A mobile test bench carries its computer screen and keyboard tray on an upright that the tester can turn.

- Datum: the top of the upright's foot plate.
- It turns in a socket, bore 50.6 mm and 96 mm deep, where a clamp lever presses on it. A plastic ring on top of the socket, bore 50.2 mm and 4 mm thick, guides it.
- A fixed 6 mm pin stands up inside it, 17.5 mm from the axis, as part of a turning stop.
- The screen's mounting plate is welded to its front, from 371 to 591 mm up; the tray's arm is welded round it at about 200 mm.
- Two 5 mm leads come up through the foot and must reach the back of the screen without showing below it.
- People hold on to the screen: 300 N at 529 mm.
- 40 a year.

Cables inside, a stop pin inside and a round socket outside all ask for a tube. The socket and its ring set 50 mm outside. The pin's far side reaches 20.5 mm from the axis, so the 44 mm bore of a 3 mm wall clears it by 1.5 mm.

That wall is also strong and stiff enough. Above the socket, 300 N has a lever of 433 mm: 130 Nm / 4,900 mm³ = 26 MPa, and over that length the tube bends by 0.3 mm. S235 welds easily to tray arm and screen plate and is painted with them, except for the lowest 100 mm. That stays masked and is greased, since the ring leaves only 0.1 mm all round, which paint and the tube's tolerance can use up. An ordinary tube may be 0.5 mm over size and not enter the ring even bare, so this is a precision tube, at most 0.2 mm over. An end that is still tight in the ring is eased with emery cloth.

The tube is sawn to 596 mm, which ends it 5 mm above the screen's plate. One 20 mm hole at 446 mm lets the leads out. It is in the side of the tube, a quarter turn from the welded plate, and at the screen's height, so the leads stay hidden until they pass behind it. The size leaves room for a grommet.

The model, in CadQuery:

```python
"""Column."""

import cadquery as cq

TOP = 937
COLUMN_D = 50
COLUMN_TOP = 1545
FOOT_T = 12

COLUMN_Z = TOP + FOOT_T
COLUMN_WAY_Z = 1395
COLUMN_WAY_D = 20


def make_column():
    column = (
        cq.Workplane("XY")
        .circle(COLUMN_D / 2)
        .circle((COLUMN_D - 6) / 2)
        .extrude(COLUMN_TOP - COLUMN_Z)
    )
    # cable way
    way = (
        cq.Workplane("YZ", origin=(0, 0, COLUMN_WAY_Z - COLUMN_Z))
        .circle(COLUMN_WAY_D / 2)
        .extrude(COLUMN_D)
    )
    return column.cut(way)


result = make_column()
```
